Loads of up to 300 kg rest on a robot's aluminium deck and mustn't slide when it stops at 1.5 m/s² on a 5% slope. A covering is needed for the deck's top, 200 a year. From its centre, the deck measures 850 × 580 mm, with ends bowed to a radius of 700 mm and corners of 170 mm. A camera looks up through a 184 mm opening in the middle. Eight screw heads, 18 mm wide, lie flush on a 285 mm circle and must stay reachable. Also on the deck, all 3 mm thick, are four 30 mm square steel pads at 445 × 420 mm, two plastic insets of 65 × 120 mm at 372 mm to front and rear, and two of 63 × 35 mm at 260 mm to the sides.

Holding the load takes a friction of 1.5/9.81 + 0.05 = 0.2, which bare painted metal may not give once it is dusty. Rubber sheet does, and it also spares the paint. I glue it down over the whole deck.

It is 3 mm thick, level with the pads and insets, so that the load bears on the rubber and doesn't rock on four steel squares. The outline stays 1 mm inside the deck's edge, where a passing stand would otherwise catch and peel it. The middle opening is 186 mm, so that no rubber shows in the camera's view.

Holes of 20 mm leave the deck screws free for a key. Pads and insets get windows 1 mm larger than themselves, enough for laying by hand. Laser cutting makes all of this in one pass with no tool.

The part in CadQuery (millimetres):

```python
"""Deck mat."""

import math
import cadquery as cq


def sin(a):
    return math.sin(math.radians(a))


def cos(a):
    return math.cos(math.radians(a))


def polar(r, angle, centre=(0, 0)):
    return centre[0] + r * cos(angle), centre[1] + r * sin(angle)


def ring(d, count, start=0, centre=(0, 0)):
    return [polar(d / 2, start + 360 * k / count, centre) for k in range(count)]


def corners(dx, dy, centre=(0, 0)):
    return [(centre[0] + i * dx, centre[1] + j * dy) for i in (-1, 1) for j in (-1, 1)]


ENDS = (-1, 1)  # front, rear
DECK_PLAN = (425, 290, 700, 170)
MAT_T = 3
DECK_BORE, DECK_SCREW_D = 184, 285
DECK_SCREWS = ring(DECK_SCREW_D, 8)
EYES, EYE_PAD = corners(222.5, 210), 30  # the steel pads, on which lifting eyes seat: places and size
END_INSET, SIDE_INSET = (372, 65, 120), (260, 63, 35)  # place, length, width


def corner_of(half_l, half_w, bow, corner):
    """Centre of a corner's arc, and the angle at which it meets the bow."""
    angle = math.degrees(math.asin((half_w - corner) / (bow - corner)))
    return half_l - bow + (bow - corner) * cos(angle), half_w - corner, angle


def windows(points, w, h, r):
    return cq.Workplane("XY").pushPoints(points).rect(w, h).extrude(MAT_T).edges("|Z").fillet(r)


def plan(inset, sizes):
    """The outline from above."""
    half_l, half_w, bow, corner = sizes
    cx, cy, angle = corner_of(*sizes)
    y, r, middle = half_w - inset, corner - inset, (angle + 90) / 2
    return (
        cq.Workplane("XY")
        .moveTo(0, -y)
        .lineTo(cx, -y)
        .threePointArc(polar(r, -middle, (cx, -cy)), polar(r, -angle, (cx, -cy)))
        .threePointArc((half_l - inset, 0), polar(r, angle, (cx, cy)))
        .threePointArc(polar(r, middle, (cx, cy)), (cx, y))
        .lineTo(0, y)
        .mirrorY()
    )


result = (
    plan(1, DECK_PLAN)
    .extrude(MAT_T)
    .pushPoints([(0, 0)])
    .circle((DECK_BORE + 2) / 2)
    .cutThruAll()
    .pushPoints(DECK_SCREWS)
    .circle(20 / 2)
    .cutThruAll()
    .cut(windows(EYES, EYE_PAD + 1, EYE_PAD + 1, 1))
    .cut(windows([(way * END_INSET[0], 0) for way in ENDS], END_INSET[1] + 1, END_INSET[2] + 1, 2.5))
    .cut(windows([(0, way * SIDE_INSET[0]) for way in ENDS], SIDE_INSET[1] + 1, SIDE_INSET[2] + 1, 2.5))
)
```
